We need the conductor of a 500 A single-use battery fuse: it joins two studs and melts in the middle on overload.

Datum: midpoint between the studs, x along their line.
- Studs: M8, nominally at x = ±30.5, actually 60 to 62 mm apart. Washers 16 mm, 14 N m. The fuse goes on one stud at a time with both nuts left on.
- Room: 90 x 20 mm for the blades once seated. The way is clear for the fuse to swing 15° toward +y about the stud at x = -30.5, and at that angle to slide 14 mm lengthwise off this stud, hook end first.
- Insulating body: x = ±18.25, y = ±11.2. Four eyelets, 2.5 mm shank, pass through at (±10.8, ±7.3). The body's pockets will follow your outline 0.2 mm clear, with R2.5 inside corners.

Seats are at 60 °C and are the only cooling. Carry 500 A continuously and 750 A for an hour; open within 60 s at 1,200 A. Leave a gap of at least 10 mm. The air is damp and salty. 100,000 a year.

Joints would add heat, so blades and melting neck are one stamping of 1.2 mm half-hard copper, silver plated for the damp contacts.

One slot opens lengthwise and absorbs stud spacing; the other opens sideways and fixes the position. Both are 8.8 mm wide. The lengthwise slot's end centre is at 29.5 mm, not 30.5, because the hook swings in on an arc: this lets it onto studs from about 59.7 mm apart.

The neck is 2.8 mm wide and 13 mm long. Total resistance is about 0.106 mΩ, which puts melting at roughly 1,020 to 1,060 A. A 4 mm neck would hold until about 1,250 A, too late.

Blades are 19.5 mm wide. The 2.7 mm eyelet holes leave 1.1 mm webs, just under the usual minimum of one thickness, so piercing them needs a trial. Chamfers of 2 mm on the root corners clear the pockets' R2.5; square corners would foul. Melting current, times and the gap that the arc leaves need testing.

CAD program (OpenSCAD, mm):

```openscad
// Fuse link. Fork blade, neck and hook blade in one.

$fn = 96;

LENGTH = 80.8;
BLADE_W = 19.5;
LINK_T = 1.2;
SLOT_W = 8.8;
SLOT_PITCH = 61;
SLOT_X = SLOT_PITCH / 2;
FORK_RELIEF = 1;  // the fork runs on past its stud, so that the hook swings onto studs from 59.7 apart
FORK_X = SLOT_X - FORK_RELIEF;
PRONG_R = (BLADE_W - SLOT_W) / 4;
FINGER_R = (LENGTH / 2 - SLOT_X - SLOT_W / 2) / 2;
HOOK_CORNER_R = 1.5;
HOOK_MOUTH_R = 2.5;
NECK_W = 2.8;
NECK_L = 13;  // between the roots
NECK_R = 1;
ROOT_CHAMFER = 2;  // clears the round corners of the body's pockets
EYELET_PITCH_X = 21.6;
EYELET_PITCH_Y = 14.6;
HOLE_D = 2.7;
eps = 0.01;

// Blank with its four outer corners rounded
module blank() {
    hull() {
        for (j = [-1, 1])
            translate([-LENGTH / 2 + PRONG_R, j * (BLADE_W / 2 - PRONG_R)])
                circle(PRONG_R);
        translate([LENGTH / 2 - HOOK_CORNER_R, BLADE_W / 2 - HOOK_CORNER_R])
            circle(HOOK_CORNER_R);
        translate([LENGTH / 2 - FINGER_R, -BLADE_W / 2 + FINGER_R])
            circle(FINGER_R);
    }
}

// Cutter that rounds a corner at the origin, with the material towards +x and +y
module corner_cut(r) {
    difference() {
        translate([-eps, -eps]) square(r + eps);
        translate([r, r]) circle(r);
    }
}

// Opens sideways
module hook_slot() {
    hull()
        for (y = [0, -BLADE_W])
            translate([SLOT_X, y]) circle(d = SLOT_W);
    translate([SLOT_X - SLOT_W / 2, -BLADE_W / 2])
        mirror([1, 0]) corner_cut(HOOK_MOUTH_R);
    translate([SLOT_X + SLOT_W / 2, -BLADE_W / 2])
        corner_cut(FINGER_R);
}

// Opens lengthwise
module fork_slot() {
    hull()
        for (x = [-FORK_X, -LENGTH + FORK_X])
            translate([x, 0]) circle(d = SLOT_W);
    for (m = [0, 1])
        mirror([0, m])
            translate([-LENGTH / 2, SLOT_W / 2]) corner_cut(PRONG_R);
}

// Notch on the +y side, with chamfered roots
module notch() {
    translate([0, (BLADE_W + NECK_W) / 2])
        offset(r = NECK_R) offset(delta = -NECK_R)
            square([NECK_L, BLADE_W], center = true);
    root_x = NECK_L / 2;
    flare_x = root_x + ROOT_CHAMFER + eps;
    polygon([
        [-root_x, BLADE_W / 2 - ROOT_CHAMFER],
        [root_x, BLADE_W / 2 - ROOT_CHAMFER],
        [flare_x, BLADE_W / 2 + eps],
        [-flare_x, BLADE_W / 2 + eps]
    ]);
}

linear_extrude(LINK_T)
    difference() {
        blank();
        hook_slot();
        fork_slot();
        // A notch from each side leaves the neck
        for (m = [0, 1])
            mirror([0, m]) notch();
        for (i = [-1, 1], j = [-1, 1])
            translate([i * EYELET_PITCH_X / 2, j * EYELET_PITCH_Y / 2])
                circle(d = HOLE_D);
    }
```
